A 40 mm loudspeaker sits in the left shoulder of a talking robot bust. Design the grille that covers it, keeps fingers and pencils off the cone, and lets speech through.

Datum: the middle of the opening, on the shoulder's flat outside; u to the back, v up. The opening is 78.4 × 53.4 mm, with two opposite corners cut off: from (19.9, -26.7) to (39.2, -10.5), and the same turned by half a turn. It is 6 mm deep. The speaker's 2 mm flange lies on its floor, with screw heads at (±16, ±16) that reach to 2.3 mm below the shoulder's face.

The flat reaches 12 mm past the opening all round, and the grille may stand out by up to 5 mm. It is a show piece with crisp edges, used indoors and touched often. It need not come off again. We build 60 a year.

Speech needs open area and fingers need a closed face, so the answer is many small holes. They are 1.4 mm across in staggered rows, 2.26 mm from hole to hole. That opens about 30% of the field and leaves webs of 0.86 mm. Webs that fine are poor work for a filament nozzle, so the grille is printed in resin, with its face clear of the supports.

The mesh is 1.2 mm thick, which keeps the holes short. A frame 6.5 mm wide stands 3.8 mm proud round it and takes the knocks. Its outer edge has a 1 mm bevel.

Behind the frame a spigot, 3 mm deep and 2 mm wide, enters the opening with 0.2 mm of play and is glued. It ends 1 mm short of the speaker's flange. The back of the mesh lies level with the shoulder's face, so it clears the screw heads by about 2.3 mm. The frame covers the opening's edge by 4.3 mm.

CAD program (CadQuery, mm):

```python
"""Left grille."""

import cadquery as cq

GRILLE_SIZE = (87, 62)
GRILLE_BIG_CUT = (22, 18.5)
GRILLE_SMALL_CUT = 3.5
GRILLE_FRAME, GRILLE_PROUD, GRILLE_MESH, GRILLE_HOLE, GRILLE_PITCH = 6.5, 3.8, 1.2, 1.4, 3.2
GRILLE_SPIGOT = (4.5, 3)  # inset, depth


def grille_outline(inset, z=0):
    (w, h), (a, b) = (v / 2 for v in GRILLE_SIZE), GRILLE_BIG_CUT
    half = [(-w, -h), (w - a, -h), (w, -h + b)]
    outline = cq.Workplane("XY", origin=(0, 0, z)).polyline(half + [(-u, -v) for u, v in half]).close()
    return outline.offset2D(-inset) if inset else outline


def make_left_grille():
    field = grille_outline(GRILLE_FRAME + GRILLE_HOLE).extrude(1).solids().val()
    reach = [range(-int(size / GRILLE_PITCH), int(size / GRILLE_PITCH) + 1) for size in GRILLE_SIZE]
    holes = [(i * GRILLE_PITCH / 2, k * GRILLE_PITCH / 2) for i in reach[0] for k in reach[1] if (i + k) % 2 == 0]
    holes = [(x, y) for x, y in holes if field.isInside(cq.Vector(x, y, 0.5))]

    frame = (
        grille_outline(0)
        .extrude(GRILLE_PROUD)
        .edges("<(1,1,0) or >(1,1,0)")
        .chamfer(GRILLE_SMALL_CUT)
        .faces(">Z")
        .edges()
        .chamfer(1)
    )
    inset, depth = GRILLE_SPIGOT
    spigot = grille_outline(inset, -depth).extrude(depth).cut(grille_outline(GRILLE_FRAME, -depth).extrude(depth))
    opening = cq.Solid.makeLoft(
        [
            grille_outline(GRILLE_FRAME, GRILLE_MESH).val(),
            grille_outline(GRILLE_FRAME - 1, GRILLE_PROUD).val(),
        ],
        True,
    )
    bores = (
        cq.Workplane("XY", origin=(0, 0, -1))
        .pushPoints(holes)
        .circle(GRILLE_HOLE / 2)
        .extrude(GRILLE_MESH + 2)
    )
    return frame.union(spigot).cut(cq.Workplane(obj=opening)).cut(bores)


result = make_left_grille()
```
